Keep dust out of the gap round an encoder's glass disc, and hold the LED that shines through it. The part hangs from a round circuit board, 43.6 across. Depths run from the board's underside toward the disc; x and y start at the shaft's axis.

- LED: can 4.7 across; flange 5.4 across and 0.5 thick, its back at depth 0.9; overall length 5.2; centred at (12.5, 0).
- Disc: 30 across, turning, its face at depth 6.8.
- Housing floor: at depth 10.5. It must not be touched, since the board seats on posts that reach out to radius 20.5 at the board and 20.7 at the floor.
- Socket strip: x 16.3 to 18.1, y 1.5 to 9.5, down to depth 4.3.
- Recess round the lowest part: 45 across. Board and ring may sit 0.35 off centre in it.

The surroundings reach about 105 °C. Plan for 50,000 a year.

One moulding does both jobs: a thin wall as the screen, and a boss on its inside for the LED. At 105 °C next to optics I choose PPS with 40% glass fibre.

The wall is 1 mm thick at its lower edge, 1.1 at the board, and 10.3 deep. It stops 0.2 above the housing floor, so the board still seats on its posts alone. Draft of 0.6° brings the lower edge to radius 21.9, which leaves 0.24 in the recess at full offset. Inside, the wall passes the posts by about 0.2.

The LED boss is 7.6 across and ends at depth 6.0, 0.8 above the turning disc. Its pocket is stepped: about 4.8 guides the can, and a wider mouth takes the flange. A web only 1.2 wide joins boss and wall, because the socket strip begins 1.5 mm to one side.

The part in CadQuery (millimetres):

```python
"""Dust ring. Screens the room between housing and main board, and holds the LED over the code track.

z = 0 is the ring's lower edge, and z runs toward the board, whose underside is at z = 10.3.
A name that ends in _AT is a depth behind the motor's mounting face; there the board's underside is at 93.
"""

from math import radians, tan
import cadquery as cq

DRAFT = 1
FINE_DRAFT = 0.6  # on mouldings, where a face guides or fits
BRACKET_AT = 76
BRACKET_T = 4.5
COVER_AT = BRACKET_AT + BRACKET_T
BASE_T = 2
MAIN_BOARD_AT = 93
DUST_RING_D, DUST_RING_WALL, DUST_RING_PLAY = 43.6, 1, 0.2  # the ring hangs on the main board, which seats on the posts alone
BASE_TOP = COVER_AT + BASE_T
DUST_RING_AT = BASE_TOP + DUST_RING_PLAY
DUST_RING_H = MAIN_BOARD_AT - DUST_RING_AT
TRACK_R = 12.5
LED_AT = 92.1
LED_BOSS_D = 7.6
LED_BOSS_AT = 87
LED_D = 4.7
LED_FLANGE_D = 5.4
LED_FLANGE_T = 0.5


def lean(height, angle=DRAFT):
    """How far a drafted wall moves over that height."""
    return height * tan(radians(angle))


def cone(bottom_r, top_r, z, height):
    """An upright cone on the LED's axis, from z up."""
    return cq.Workplane(obj=cq.Solid.makeCone(bottom_r, top_r, height, cq.Vector(TRACK_R, 0, z)))


out, top, boss = DUST_RING_D / 2, DUST_RING_H, LED_BOSS_AT - DUST_RING_AT
inside, flange = out - DUST_RING_WALL, LED_AT - LED_FLANGE_T - DUST_RING_AT

ring = (
    cq.Workplane("XZ")
    .polyline([
        (inside + lean(top, FINE_DRAFT), 0),
        (out + lean(top, FINE_DRAFT), 0),
        (out, top),
        (inside - lean(top, FINE_DRAFT), top),
    ])
    .close()
    .revolve(360, (0, 0, 0), (0, 1, 0))
    .rotate((0, 0, 0), (0, 0, 1), 180)  # keeps the seam away from the web
)

# LED boss, and the web that carries it
web_top = (DUST_RING_WALL + 0.2) / 2
web_bottom = web_top - lean(top - boss)
web = (
    cq.Workplane("YZ", origin=(TRACK_R, 0, 0))
    .polyline([(-web_bottom, boss), (web_bottom, boss), (web_top, top), (-web_top, top)])
    .close()
    .extrude(inside + 0.5 - TRACK_R)
)
led_boss = cone(LED_BOSS_D / 2 - lean(top - boss), LED_BOSS_D / 2, boss, top - boss)
ring = ring.union(led_boss.union(web))

# the web's root on the ring
ring = ring.edges(
    cq.selectors.BoxSelector((inside - 0.5, -1, boss - 0.5), (inside + 0.5, 1, top - 0.5))
).fillet(DUST_RING_WALL / 2)

# LED and its flange
ring = ring.cut(cone(LED_D / 2 + 0.03, LED_D / 2 + 0.1, boss, flange - boss))
ring = ring.cut(cone(LED_FLANGE_D / 2 + 0.1, LED_FLANGE_D / 2 + 0.15, flange, top - flange))

result = ring
```
